- Job: carries all the grippers of a moulding robot's take-out tool. Datum: plate centre, X right, Z up.
- Wrist behind: 70 mm face, M6 or M8 screws at 45° steps on circles of 35 to 60 mm.
- Eight grippers on X = ±45, settable anywhere from 15.5 to 69 mm above or below centre. Each has a 10 mm shank and an oblong guide, 12.2 wide and 15.2 along Z, and is clamped with 3 kN.
- Two soft grippers on X = 0, from 52 to 69 mm above and below, with the same guide.
- Two air blocks behind at X = 25, screws at Z = ±69.5; their 12.2 mm tongues run from 7.5 mm outside the screw to 22.6 mm inside.
- Guides from front and back together fill 3.8 mm of depth.
- Load: 28 N on each half, 65 mm from centre.
- Window: 160 wide, 200 high. End grippers reach 20.4 mm round their axes.
- 300 a year.

The grippers must slide freely along Z, so the plate has long slots. They are 12.5 mm wide, which gives the 12.2 mm guides 0.3 mm of play. They run at X = 0, ±25 and ±45 and stop 5 mm short of the ends.

At 165 mm high, a gripper at the slot's end still stays inside the window: 2 × (69.9 + 20.4) = 181 mm. The width of 120 mm leaves 8.75 mm outside the outer slots. The thickness of 4 mm takes the 3.8 mm of guides. Bending is small: 28 N × 65 mm over (120 - 5 × 12.5) × 4²/6 = 153 mm³ is 12 MPa.

Eight radial slots, 8.5 mm wide, take the wrist's screws on circles of 31 to 68 mm. Their rounded front edges stand 8.5 + 2 × 1 = 10.5 mm apart, so the 10 mm head of an M6 cap screw finds no flat to bear on. Each M6 screw is therefore fitted with a steel washer 18 mm across and 1.6 mm thick, which laps the flat by (18 - 10.5) / 2 = 3.75 mm on each side. On circles below 47 mm eight such washers would overlap: at 35 mm, neighbouring screws stand only 35 × sin 22.5° = 13.4 mm apart. There, only every second slot takes a screw, and the four stand 35 × sin 45° = 24.7 mm apart. Four are enough: even if the loads on both halves tilt the plate the same way, they pull on a screw with 2 × 28 N × 65 mm / 35 mm = 104 N, and an M6 screw clamps with several thousand.

Laser cutting aluminium 6061-T6 suits a flat outline at 300 a year. The front edges and the outer rim are then rounded to 1 mm. Behind, the slots keep square edges, so the grippers' washers bear on the full land.

CAD program (CadQuery, mm):

```python
"""Short plate, drawn lying flat: Y here is the brief's Z. The back is z = 0, the front z = 4."""

import cadquery as cq

PLATE_T, EDGE_R = 4, 1
SHORT_W, SHORT_H, SHORT_CORNER, SHORT_SLOT = 120, 165, 12, 12.5
END_WEB = 5  # between the long slots and the plate's ends
COLUMN_X, INNER_X = 45, 25
SHORT_COLUMNS = ((0, 44), (INNER_X, 36), (COLUMN_X, 7.5))  # x of a slot, and how near it comes to the middle
CENTRE_HOLE, STAR_SLOT, STAR_COUNT = 14.5, 8.5, 8  # the wrist face: M6 or M8 screws on bolt circles from 31 to 68
SHORT_STAR = (15.5, 34)  # rounded, these slots are 10.5 wide in front, so M6 screws take 18 mm washers
KEYHOLE_D, KEYHOLE_R = 10.5, 33

plate = (
    cq.Workplane("XY")
    .box(SHORT_W, SHORT_H, PLATE_T, centered=(True, True, False))
    .edges("|Z")
    .fillet(SHORT_CORNER)
)

for x, near in SHORT_COLUMNS:
    far = SHORT_H / 2 - END_WEB
    points = sorted({(sx * x, sy * (near + far) / 2) for sx in (1, -1) for sy in (1, -1)})
    plate = plate.pushPoints(points).slot2D(far - near, SHORT_SLOT, 90).cutBlind(PLATE_T)

plate = plate.pushPoints([(0, 0)]).circle(CENTRE_HOLE / 2).cutBlind(PLATE_T)

# every other star slot ends in a keyhole
keyholes = STAR_COUNT // 2
for start, end in ((0, KEYHOLE_R), (360 / STAR_COUNT, SHORT_STAR[1])):
    plate = (
        plate.polarArray((SHORT_STAR[0] + end) / 2, start, 360, keyholes)
        .slot2D(end - SHORT_STAR[0] + STAR_SLOT, STAR_SLOT)
        .cutBlind(PLATE_T)
    )
plate = plate.polarArray(KEYHOLE_R, 0, 360, keyholes).circle(KEYHOLE_D / 2).cutBlind(PLATE_T)

front = plate.faces(">Z").edges().vals()
back = plate.faces("<Z").val().outerWire().Edges()
result = plate.newObject(front + back).fillet(EDGE_R)  # the slots keep square edges behind, where the nuts bear
```
